The robot speaks to guests through the front of its skirt. I need the piece that covers and holds the speaker, 120 a year.

The skirt is a round shell, 3 mm thick, with outside radii of 256, 199 and 136 mm at heights of 350, 500 and 650 mm. On its front centre line, at 520 mm, there is a 68.6 mm hole square to the surface. The surface there faces upward by about 22 degrees. The piece goes in from outside.

The speaker is waterproof, 57 mm in diameter, with a 3 mm rim and a total depth of 22 mm. Its cone needs free air in front.

Soup may run down the skirt from the tray above. None may pass into the body, where the electronics are, and none may stand in front of the cone.

Because the skirt curves both ways, the cover's flange has to follow it. At 120 a year that rules out a mould, so I print it in PA12, then fill and paint it.

The flange is 90 mm across and 2 mm thick. It laps the hole by about 11 mm all round, with 0.2 mm left for the sealant that beds it. A 68 mm cup behind it passes through the hole and reaches 20 mm in. The speaker glues into a 57.4 mm bore against a step 12 mm deep, so speaker and cup together close the body.

Sound leaves by 37 holes of 3 mm at 7 mm pitch, from a room 51 mm wide and 9 mm deep.

The face looks up, so soup will get in. A 6 mm drain leaves the underside of that room. It is tilted 30 degrees from the face's axis; less the skirt's 22, it still falls outward by about 8 degrees.

The room is lowest where its wall meets the speaker, so the drain's lower edge starts in that corner, and cuts 0.3 mm into the step so that the print leaves no sill. A 2.5 mm drain that opened 2.6 mm ahead of the corner would leave soup about 1 mm deep there, and surface tension could hold back more, up to 12 mm of water in so narrow a bore. In a 6 mm bore it can hold 5 mm, less than the bore's own height, so air gets in over the soup and the room runs empty but for clinging drops. At the drain the speaker's rim still laps the step by 2.7 mm, and the cup's wall is 1.2 mm at its thinnest, just under the flange.

The part in build123d (millimetres):

```python
"""Speaker grille. Its origin is on the skirt's outside, in the middle of the hole; z points squarely out of the skirt, and y up its slope."""

import math
from functools import cache
from build123d import *

UP = (0, 0, 1)
LEFT = (1, 0, 0)
AFT = (0, 1, 0)
ON_FLOOR = (Align.CENTER, Align.CENTER, Align.MIN)
BOND = 0.2  # glue line


def polar(radius, angle):
    return radius * math.cos(math.radians(angle)), radius * math.sin(math.radians(angle))


def circle_of(radius, count, first=45):
    return [polar(radius, first + 360 * k / count) for k in range(count)]


SKIRT = [(62, 303), (130, 303), (210, 293), (350, 256), (500, 199), (650, 136), (760, 95), (820, 80), (860, 71)]
SKIRT_Z, SKIRT_EDGE_R = SKIRT[0][0], 7
SKIRT_TOP = SKIRT[-1][0]
HEM_D = 592
GRILLE_Z, GRILLE_D, GRILLE_T, GRILLE_HOLE, GRILLE_PITCH = 520, 90, 2, 3, 7
CUP_D = 68
CUP_L = 20
SPEAKER_D = 57
SPEAKER_DEPTH = 12
DRAIN_D = 6
DRAIN_TILT = 30


def facing(origin, way, x_dir=None):
    """A plane at origin whose z points along way."""
    return Plane(origin, x_dir or (AFT if abs(Vector(way).X) > 0.99 else Vector(LEFT) - Vector(way) * Vector(way).X), way)


def place(origin, way=UP, x_dir=None):
    return Location(facing(origin, way, x_dir))


def between(rows, at):
    """The row at any station, on a smooth curve through the rows."""
    k = max(i for i in range(len(rows) - 1) if i == 0 or rows[i][0] <= at)
    step = rows[k + 1][0] - rows[k][0]
    t = (at - rows[k][0]) / step

    def rate(i, c):
        a, b = rows[max(i - 1, 0)], rows[min(i + 1, len(rows) - 1)]
        return step * (b[c] - a[c]) / (b[0] - a[0])

    return [(1 - t) ** 2 * ((1 + 2 * t) * rows[k][c] + t * rate(k, c)) + t * t * ((3 - 2 * t) * rows[k + 1][c] + (t - 1) * rate(k + 1, c)) for c in range(1, len(rows[0]))]


def turned(*profile):
    """A solid of revolution about z from (diameter, z) corners."""
    with BuildPart() as part:
        with BuildSketch(Plane.XZ):
            with BuildLine():
                Polyline([(d / 2, z) for d, z in profile], close=True)
            make_face()
        revolve()
    return part.part


def on_skirt(z, angle, lift=0):
    """The plane that touches the skirt's outside at that height and bearing, lifted off it."""
    radius, slope = between(SKIRT, z)[0], (between(SKIRT, z + 1)[0] - between(SKIRT, z - 1)[0]) / 2
    normal = Vector(*polar(1, angle), -slope).normalized()
    return Plane(Vector(*polar(radius, angle), z) + normal * lift, (*polar(1, angle + 90), 0), normal)


@cache
def bell(depth=0):
    """The skirt's outer body; with depth, the body that lies so far inside it."""
    first, last, count = SKIRT_Z - 10, SKIRT_TOP + 10, 28
    points = [on_skirt(first + (last - first) * k / count, 0, -depth).origin for k in range(count + 1)]
    points = [(p.X, p.Z) for p in points]
    with BuildPart() as part:
        with BuildSketch(Plane.XZ) as profile:
            with BuildLine():
                Spline(points)
                Polyline(points[-1], (0, points[-1][1]), (0, points[0][1]), points[0])
            make_face()
            with Locations((0, (SKIRT_Z + SKIRT_TOP) / 2)):
                Rectangle(2 * HEM_D, SKIRT_TOP - SKIRT_Z - 2 * max(depth, 0), mode=Mode.INTERSECT)
            fillet(profile.vertices().sort_by(Axis.X)[-2:], SKIRT_EDGE_R - max(depth, 0))
        revolve()
    return part.part


seat = on_skirt(GRILLE_Z, -90).location.inverse()
with BuildPart() as part:
    Cylinder(GRILLE_D / 2, 2 * CUP_L)
    add(seat * bell(-BOND), mode=Mode.SUBTRACT)
    Cylinder(CUP_D / 2, 2 * CUP_L)
    add(seat * bell(-BOND - GRILLE_T), mode=Mode.INTERSECT)
    add(turned((0, -3), (SPEAKER_D - 6, -3), (SPEAKER_D - 6, -SPEAKER_DEPTH), (SPEAKER_D + 0.4, -SPEAKER_DEPTH), (SPEAKER_D + 0.4, -CUP_L), (0, -CUP_L)), mode=Mode.SUBTRACT)
    with Locations(place((0, 6.2 - SPEAKER_D / 2, -SPEAKER_DEPTH), (0, *polar(1, 90 + DRAIN_TILT)))):  # drains the room before the speaker from its lowest corner, 0.3 into the step
        Cylinder(DRAIN_D / 2, CUP_L, align=ON_FLOOR, mode=Mode.SUBTRACT)
    with Locations((0, 0), *[spot for k in (1, 2, 3) for spot in circle_of(k * GRILLE_PITCH, 6 * k, 0)]):
        Hole(GRILLE_HOLE / 2)

result = part.part
```
